The rear end of a spring cylinder on a robot has to be closed for good, after its bore has been finished. Lengths are from the tube's end face, inward positive.

- Tube: mild steel, 203 mm outside, bore 187 mm as supplied and 187.8 mm once honed. The cap must enter either.
- The piston comes to within 19 mm of the end face.
- Air must pass freely as the piston moves.
- During assembly a screw on the axis pushes the piston forward against the springs, with about 8 kN.
- In service the springs bear on the other end, so this end carries no steady load.
- Dusty hall, outdoor storage possible before painting.
- Quantity: 300 a year.

A cap that never comes off can be welded, so it is S235 like the tube, turned from bar. It goes on last, so that the bore can be honed right through while both ends are open.

The disc is 203 mm across, flush with the tube, and 8 mm thick. A spigot 4 mm long centres it. At 186.6 mm it enters even the unhoned bore, with 0.2 mm all round.

One M16 hole on the axis does two jobs: it lets the air in and out, and it takes the assembly screw. It stays open in service, so a dusty hall calls for a filter screwed into it. A small boss on the inside lengthens the thread to 16 mm, or eight turns. At 8 kN the shear stress in the thread is about 8000 / (π × 14 × 16 × 0.5) = 23 MPa. The boss reaches 8 mm into the tube, so the piston still passes 11 mm clear.

The part in CadQuery (millimetres):

```python
"""End cap."""

import cadquery as cq

TUBE_D = 203
TUBE_WALL = 8
END_CAP_T, END_CAP_SPIGOT, END_CAP_BOSS_D, END_CAP_BOSS = 8, 4, 28, 8
SPIGOT_D = TUBE_D - 2 * TUBE_WALL - 0.4  # the spigot enters the tube raw or honed
EDGE = 1
VENT_D = 16  # it also takes the assembly screw that pushes the piston forward

result = (
    cq.Workplane("XY", origin=(0, 0, -END_CAP_T))
    .circle(TUBE_D / 2)
    .extrude(END_CAP_T)
    .edges("%CIRCLE")
    .chamfer(EDGE)
    # spigot
    .faces(">Z")
    .workplane()
    .circle(SPIGOT_D / 2)
    .extrude(END_CAP_SPIGOT)
    .faces(">Z")
    .edges()
    .chamfer(EDGE)
    # boss
    .faces(">Z")
    .workplane()
    .circle(END_CAP_BOSS_D / 2)
    .extrude(END_CAP_BOSS - END_CAP_SPIGOT)
    .faces(">Z")
    .edges()
    .chamfer(EDGE)
    # vent
    .faces(">Z")
    .workplane()
    .hole(VENT_D)
)
```
